A robot's balancing cylinder needs one body at its rod end that links the oil room to its fittings. Lengths run from the barrel's end face, positive toward the rod.

- Barrel: 65 mm spigot with an O-ring 6 to 9 mm back; a shoulder 19 mm back.
- Rod gland: 56 mm with an O-ring from +22.5 to +26, screwed into the barrel; its flange clamps at +30. Oil leaves it all round at +14.
- Accumulator: 164 mm across, beside the 66 mm barrel and parallel to it, axis 126 mm away, pointing back; M22 × 1.5, sealing face 42 mm.
- Bursting disc: M16 × 1.5, face 33 mm, also pointing back.
- Gauge M12 × 1.5; filling valve, venting valve and drain plug M16 × 1.5; faces 24 mm.
- 150 bar in service, 250 at most.
- 400 a year.

All six fittings meet one oil level, so a plain bar with crossing holes does the work. It is sawn from bright C45 flat, 80 × 50 mm, the next stock size, and milled all round to 76 × 48 mm.

The 48 mm lie between barrel and gland, from −18 to +30, and the gland clamps the block. A 65 mm seat takes the barrel's spigot, and a 56 mm bore goes on through. Beside the seat 5.5 mm of wall are left, where 250 bar gives 25 × 32.5 / 5.5 = 148 MPa.

The accumulator's axis fixes the long end: its 42 mm face ends 3 mm inside the block, 150 mm from the barrel's axis. The other end stops at 85, past the bursting disc at 64. Venting valve and drain sit on the ends, gauge and filling valve on one side. On the robot the accumulator lies above the barrel, so air gathers at the long end, and the venting valve lets it out there. At the side port, 44 mm below the barrel's axis, it couldn't, so that port takes the filling valve: oil goes in at the side, and air leaves at the top. Both ports have the same thread, depth and face. Long drillings of 10 and 8 mm at +14 join them all. Each port is spot-faced 1 mm deep for its seal.

The part in CadQuery (millimetres):

```python
"""Valve block. z runs along the barrel's axis toward the rod; the barrel's end face lies at z = 574, and the accumulator on the +x side."""

import math
import cadquery as cq

LEAD = 0.8  # lead-in chamfer


def under(z, x=0, y=0):
    return cq.Plane(origin=(x, y, z), xDir=(1, 0, 0), normal=(0, 0, -1))


def left(y, x=0, z=0):
    return cq.Plane(origin=(x, y, z), xDir=(1, 0, 0), normal=(0, 1, 0))


def front(x, y=0, z=0):
    return cq.Plane(origin=(x, y, z), xDir=(0, 1, 0), normal=(1, 0, 0))


def rear(x, y=0, z=0):
    return cq.Plane(origin=(x, y, z), xDir=(0, 1, 0), normal=(-1, 0, 0))


def pilot_d(d, pitch):
    return round(d - pitch + 0.001, 1)


def drilled(at, d, depth, pitch=0):
    """A blind hole with a drill point; a tapped one has its pilot hole run on below the thread."""
    r, deep = pilot_d(d, pitch) / 2 if pitch else d / 2, depth + 3 * pitch
    thread = [(d / 2, -depth), (r, -depth)] if pitch else []
    section = [(0, 0.5), (d / 2, 0.5), *thread, (r, -deep), (0, -deep - r * math.tan(math.radians(31)))]
    tool = cq.Workplane("XZ").polyline(section).close().revolve(360, (0, 0), (0, 1))
    return cq.Workplane(obj=tool.val().moved(at.location))


PLUG_DEPTH = 15
BARREL_SPIGOT = 65
BARREL_Z = (62, 574)
BLOCK_Z, BLOCK_W, BLOCK_X = (556, 604), 76, (-85, 150)
ACCUMULATOR_X, GAUGE_X, FILL_X, BURST_X, PORT_Z = 126, 88, -44, -64, 588
SPOT = 1  # each port's sealing ring lies on a spot face this deep
# on the robot +x is up, so air leaves by the venting valve on that end
PORTS = {
    # face, its diameter, thread, depth
    "venting valve": (front(BLOCK_X[1] - SPOT, z=PORT_Z), 24, 16, 12),
    "drain plug": (rear(BLOCK_X[0] + SPOT, z=PORT_Z), 24, 16, PLUG_DEPTH),
    "accumulator": (under(BLOCK_Z[0] + SPOT, ACCUMULATOR_X), 42, 22, 16),
    "bursting disc": (under(BLOCK_Z[0] + SPOT, BURST_X), 33, 16, 14),
    "gauge": (left(BLOCK_W / 2 - SPOT, GAUGE_X, PORT_Z), 24, 12, 14),
    "filling valve": (left(BLOCK_W / 2 - SPOT, FILL_X, PORT_Z), 24, 16, 12),
}

# bar with the barrel seat, led in at both ends
block = (
    cq.Workplane("XY", origin=(sum(BLOCK_X) / 2, 0, BLOCK_Z[0]))
    .box(BLOCK_X[1] - BLOCK_X[0], BLOCK_W, BLOCK_Z[1] - BLOCK_Z[0], centered=(True, True, False))
    .faces("<Z")
    .workplane(origin=(0, 0, BLOCK_Z[0]))
    .cboreHole(56, BARREL_SPIGOT, BARREL_Z[1] - BLOCK_Z[0])
    .faces("<Z or >Z")
    .edges("%CIRCLE")
    .chamfer(LEAD)
)

# spot faces
for at, face, size, depth in PORTS.values():
    block = block.cut(cq.Workplane(at).circle(face / 2).extrude(SPOT + 1))

# oil ways
block = block.cut(cq.Workplane(front(BLOCK_X[1], z=PORT_Z)).circle(10 / 2).extrude(-(BLOCK_X[1] - 26)))
block = block.cut(cq.Workplane(rear(BLOCK_X[0], z=PORT_Z)).circle(8 / 2).extrude(-(-BLOCK_X[0] - 26)))
for x in (ACCUMULATOR_X, BURST_X):
    block = block.cut(drilled(under(BLOCK_Z[0], x), 10, PORT_Z - BLOCK_Z[0] + 3))
for x in (GAUGE_X, FILL_X):
    block = block.cut(drilled(left(BLOCK_W / 2, x, PORT_Z), 6, BLOCK_W / 2 + 2))

# port threads
for at, face, size, depth in PORTS.values():
    block = block.cut(drilled(at, size, depth, 1.5))

result = block
```
